Stroking a plush cat on the crown should make it respond. This part is the electrode that senses the hand, one per toy, 50,000 a year.

It lies on the outside of a moulded core, under 2 mm of silicone and 5 mm of fur. From the core's centre, x right, y back, z up, the core's half sizes are 38, 27 and 32 mm. It is nearly elliptical from the front and somewhat fuller from front to back. The front shell ends at y = 0, and the electrode must stay on it, since the shells part there. One lead, soldered to its underside, drops through a slot at x = 0, y = −5. The touch chip answers at about 0.12 pF, and a single fingertip, some 15 mm square, has to be enough. Nothing may be felt through the silicone.

A fingertip 7 mm away adds 0.00885 × 225 / 7 = 0.28 pF, over twice the threshold, provided that the electrode lies under all of it. So it has to be wider than a finger's wandering path: 36 mm across and 18 mm from front to back, seen from above.

Adhesive copper foil does this. At 0.1 mm plus 0.05 of glue it can't be felt, and it takes solder wherever it is bare. The lead joins the glued side, so the glue is left off a 2.4 mm spot over the slot, which is as wide, and the lead is soldered there before the foil goes on. It is die cut with 0.8 mm corners, so no sharp point lifts or cuts the silicone.

It runs from y = −20 to y = −2, which keeps it 2 mm off the shell's edge and puts the lead's joint 3 mm inside its own. The crown curves both ways under it, so the thin foil is pressed to shape as it goes on.

CAD program (CadQuery, mm):

```python
"""Crown foil."""

import functools
import math
import cadquery as cq

HEAD_W, HEAD_H, HEAD_D = 90, 78, 68
CROWN_N, CHEEK_N = 2.05, 2.3  # fullness of the upper and lower outline; 2 is an ellipse
FACE_N = 2.5  # fullness from front to back
FUR = 5  # backing and standing pile as one smooth layer
SOFT = 2
CORE = FUR + SOFT
FOIL_W, FOIL_L, FOIL_R, FOIL_Y, FOIL_T, FOIL_GLUE = 36, 18, 0.8, -11, 0.1, 0.05
FAR = 120


def fuller(n, depth):
    """The fullness that keeps a layer evenly thick at that depth under the fur."""
    r = HEAD_H / 2
    return 1 / (0.5 - math.log2(1 + (2 ** (0.5 - 1 / n) - 1) * r / (r - depth)))


def polar(angle, n):
    c, s = math.cos(math.radians(angle)), math.sin(math.radians(angle))
    r = (abs(c) ** n + abs(s) ** n) ** (-1 / n)
    return r * c, r * s


def outline(depth, y=0.0, share=1.0):
    """The head's outline from the front, at that depth under the fur."""
    ring = [polar(t, fuller(CROWN_N if 0 < t < 180 else CHEEK_N, depth)) for t in range(-135, 225, 15)]
    a, c = (HEAD_W / 2 - depth) * share, (HEAD_H / 2 - depth) * share
    points = [cq.Vector(a * u, y, c * v) for u, v in ring]
    return cq.Wire.assembleEdges(
        [cq.Edge.makeSpline(points, periodic=True, parameters=list(range(len(ring) + 1)))]
    )


@functools.cache
def head(depth):
    """All of the head that lies deeper than this under the fur."""
    rows = [polar(t, fuller(FACE_N, depth)) for t in range(-85, 86, 10)]
    return cq.Solid.makeLoft([outline(depth, (HEAD_D / 2 - depth) * y, share) for share, y in rows])


def foil_outline(way):
    return (
        cq.Workplane("XY")
        .center(0, FOIL_Y)
        .rect(FOIL_W, FOIL_L)
        .extrude(way * FAR)
        .edges("|Z")
        .fillet(FOIL_R)
    )


way = 1

foil = (
    cq.Workplane(obj=head(CORE - FOIL_GLUE - FOIL_T))
    .intersect(foil_outline(way))
    .cut(cq.Workplane(obj=head(CORE - FOIL_GLUE)))
)

result = foil
```
